The rubber sole of a prosthetic foot has a hole, 21 mm across and 11 mm deep from the ground up, through which a fitter reaches the foot bolt, whose head begins 15 mm above the ground. Something must close this hole against stones and mud while the wearer walks outdoors, yet let out water that has run down inside the leg, and come out again by hand for service. It may not touch the ground or the bolt, and 400 are needed a year.

The plug has to flex with the sole and hold without glue, so it is chloroprene rubber like the sole itself. At 21.6 mm it is 0.6 mm larger than the hole, and that squeeze alone keeps it in. A fitter can prise it out and press it back.

It is 8 mm thick. Set 1 mm above the ground it wears no faster than the sole round it, and its top at 9 mm stays within the sole and 6 mm below the bolt's head. The long wall gives the squeeze enough area to grip.

A 3 mm hole through the middle drains the water and is too small for most stones.

The shape is a plain disc, so it is cut from 8 mm sheet and drilled. A mould would gain nothing.

The part in FreeCAD (millimetres):

```python
"""Sole plug. Closes the way to the foot bolt, but for a drain. Its z = 0 is its underside, 1 mm above the ground."""

import FreeCAD as App
import Part
from FreeCAD import Vector

BOLT_WELL = 21
PLUG_T = 8
PLUG_DRAIN = 3

plug = Part.makeCylinder((BOLT_WELL + 0.6) / 2, PLUG_T)
drain = Part.makeCylinder(PLUG_DRAIN / 2, PLUG_T + 2, Vector(0, 0, -1))

result = plug.cut(drain)
Part.show(result)
```
